- Moving half of a satellite's solar-panel hinge: turns 35° once in orbit, then stops and locks. Vacuum, no grease.
- Datum: middle of the axle, panel folded; x along the axle, y inboard, z up. Sizes in mm.
- Axle: 2.45 diameter, stainless, in a fork 48.2 wide whose back wall is at y = 4.7. Keep below z = 3.5.
- Solar panel: lies on the plane y = −2.9, held by M2 screws at x = ±20.5, z = −7.2.
- Stop: when open, a fixed aluminium face at z = −3, from y = 0.8 inboard.
- Lock: two sprung pins at x = ±20, z = 0, pointing outboard from the wall; noses 2.1 diameter, 1.9 long, tapered 14° a side.
- Drive: two coils, 4.5 outside, between x = ±4.5 and ±14; 0.7 wire, outer legs 8 long.
- Arrival at the stop: 0.8 N m.
- Four a year.

Dry running on stainless steel points to phosphor bronze, milled because the profile along the axle does all the work.

Two knuckles, 7 mm wide, sit over the panel's screws, so the load goes straight up into them. Half of 0.8 N m on a 7 × 2.5 mm neck is 400 / 7.3 = 55 MPa. The 34 mm between the knuckles is free for the coils. Overall width is 48 mm, 0.2 mm less than the fork.

Each knuckle carries a sector of 4.4 mm radius, which clears the wall by 0.3 mm. Its heel meets the stop face 2.4 to 3.2 mm from the axle, at about 26 MPa. Above the heel a notch has a flank tilted to suit the pin's taper. The notch is open along the axle, so end float cannot upset the lock.

The spring legs lie in 1.2 mm grooves, open on the inboard side, so pushing the leaf home winds the springs.

CAD program (FreeCAD, mm):

```python
"""Wing leaf."""

import math

import FreeCAD as App
import Part
from FreeCAD import Vector

LEAD_IN = 0.3
OPEN = 35
AXIS_UP = 3
LEAF_FRONT = 4.7
BORE = 2.5
KNUCKLE_R, KNUCKLE_FROM, KNUCKLE_TO = 2.9, 17, 24
BAR_FROM, BAR_TO, BAR_T, LEAF_FILLET = 3.4, 11, 2.5, 1.6
SECTOR_R, HEEL_FROM, NOTCH_FLOOR, NOTCH_R = 4.4, 2.4, 2.05, 0.85
NOSE_D = 2.1
NOSE_TAPER = 14
COIL_R = 1.9
COIL_WIRE = 0.7
COIL_PITCH = 0.85
COIL_FROM = 4.5
COIL_ANGLE = 11 * 360 + 90 - OPEN
COIL_L = COIL_PITCH * COIL_ANGLE / 360
GROOVE_W = 1.2
GROOVE_TO = 9.2
ROOT_SCREW = (20.5, 7.2)
ROOT_TAPS = [Vector(side * ROOT_SCREW[0], -KNUCKLE_R, -ROOT_SCREW[1]) for side in (-1, 1)]


def turned(point, angle):
    """The point turned about the axle."""
    return App.Rotation(Vector(1, 0, 0), angle).multVec(point)


def arc(start, end, radius, centre=Vector(0, 0, 0)):
    """The shorter arc about the centre."""
    middle = centre + (start + end - centre * 2).normalize() * radius
    return Part.Arc(start, middle, end).toShape()


def notch_corners():
    """From the knuckle down the notch's floor, and out along the flank on which the plunger's nose lies, to the sector's rim."""
    nose, inward = Vector(0, LEAF_FRONT, -NOSE_D / 2), turned(Vector(0, -1, 0), -NOSE_TAPER)
    to_rim = -nose.dot(inward) - math.sqrt(SECTOR_R**2 - nose.cross(inward).Length ** 2)
    corners = (
        Vector(0, NOTCH_FLOOR, math.sqrt(KNUCKLE_R**2 - NOTCH_FLOOR**2)),
        nose + inward * ((NOTCH_FLOOR - LEAF_FRONT) / inward.y),
        nose + inward * to_rim,
    )
    return [turned(corner, OPEN) for corner in corners]


def knuckle_outline():
    """The wing leaf seen along the axle: its bar, its knuckle, and the sector with the heel that stops it and the flank that locks it."""
    heel, toe = (turned(Vector(0, y, -AXIS_UP), OPEN) for y in (HEEL_FROM, math.sqrt(SECTOR_R**2 - AXIS_UP**2)))
    high, root, rim = notch_corners()
    low = turned(Vector(heel).normalize(), -math.degrees(math.acos(KNUCKLE_R / heel.Length))) * KNUCKLE_R
    inside = BAR_T - KNUCKLE_R
    back = Vector(0, -KNUCKLE_R, 0)

    # fillet between the knuckle and the bar
    neck_y = inside + LEAF_FILLET
    neck_centre = Vector(0, neck_y, -math.sqrt((KNUCKLE_R + LEAF_FILLET) ** 2 - neck_y**2))
    neck_knuckle = neck_centre * (KNUCKLE_R / (KNUCKLE_R + LEAF_FILLET))
    neck_bar = Vector(0, inside, neck_centre.z)

    # fillet at the notch's root
    up, out = (high - root).normalize(), (rim - root).normalize()
    half = math.acos(up.dot(out)) / 2
    root_floor = root + up * (NOTCH_R / math.tan(half))
    root_flank = root + out * (NOTCH_R / math.tan(half))
    root_centre = root + (up + out).normalize() * (NOTCH_R / math.sin(half))

    return Part.Wire([
        Part.makePolygon([neck_bar, Vector(0, inside, -BAR_TO), Vector(0, -KNUCKLE_R, -BAR_TO), back]),
        arc(back, high, KNUCKLE_R),
        Part.makePolygon([high, root_floor]),
        arc(root_floor, root_flank, NOTCH_R, root_centre),
        Part.makePolygon([root_flank, rim]),
        arc(rim, toe, SECTOR_R),
        Part.makePolygon([toe, heel, low]),
        arc(low, neck_knuckle, KNUCKLE_R),
        arc(neck_knuckle, neck_bar, LEAF_FILLET, neck_centre),
    ])


def groove(x):
    """A groove with a round lower end, open towards the axle."""
    y, r = -COIL_R - COIL_WIRE / 2, GROOVE_W / 2
    low = r - GROOVE_TO
    left, right = Vector(x - r, y, low), Vector(x + r, y, low)
    outline = Part.Wire([
        Part.makePolygon([right, Vector(x + r, y, 0), Vector(x - r, y, 0), left]),
        Part.Arc(left, Vector(x, y, -GROOVE_TO), right).toShape(),
    ])
    return Part.Face(outline).extrude(Vector(0, KNUCKLE_R, 0))


part = Part.Face(knuckle_outline()).extrude(Vector(2 * KNUCKLE_TO, 0, 0))
part.translate(Vector(-KNUCKLE_TO, 0, 0))
part = part.cut(Part.makeCylinder(BORE / 2, 2 * KNUCKLE_TO + 2, Vector(-KNUCKLE_TO - 1, 0, 0), Vector(1, 0, 0)))
part = part.makeChamfer(LEAD_IN, [e for e in part.Edges if abs(abs(e.CenterOfMass.x) - KNUCKLE_TO) < 1e-4])

# room for the springs
room = Part.makeBox(2 * KNUCKLE_FROM, 10, 12, Vector(-KNUCKLE_FROM, -5, -BAR_FROM))
room = room.makeFillet(LEAF_FILLET, [e for e in room.Edges if e.BoundBox.YLength > 9])
part = part.cut(room)

for tap in ROOT_TAPS:
    part = part.cut(Part.makeCylinder(1, BAR_T + 1, tap, Vector(0, 1, 0)))  # M2

# grooves of the springs' legs
for side in (-1, 1):
    part = part.cut(groove(side * (COIL_FROM + COIL_L)))

result = part
Part.show(result)
```
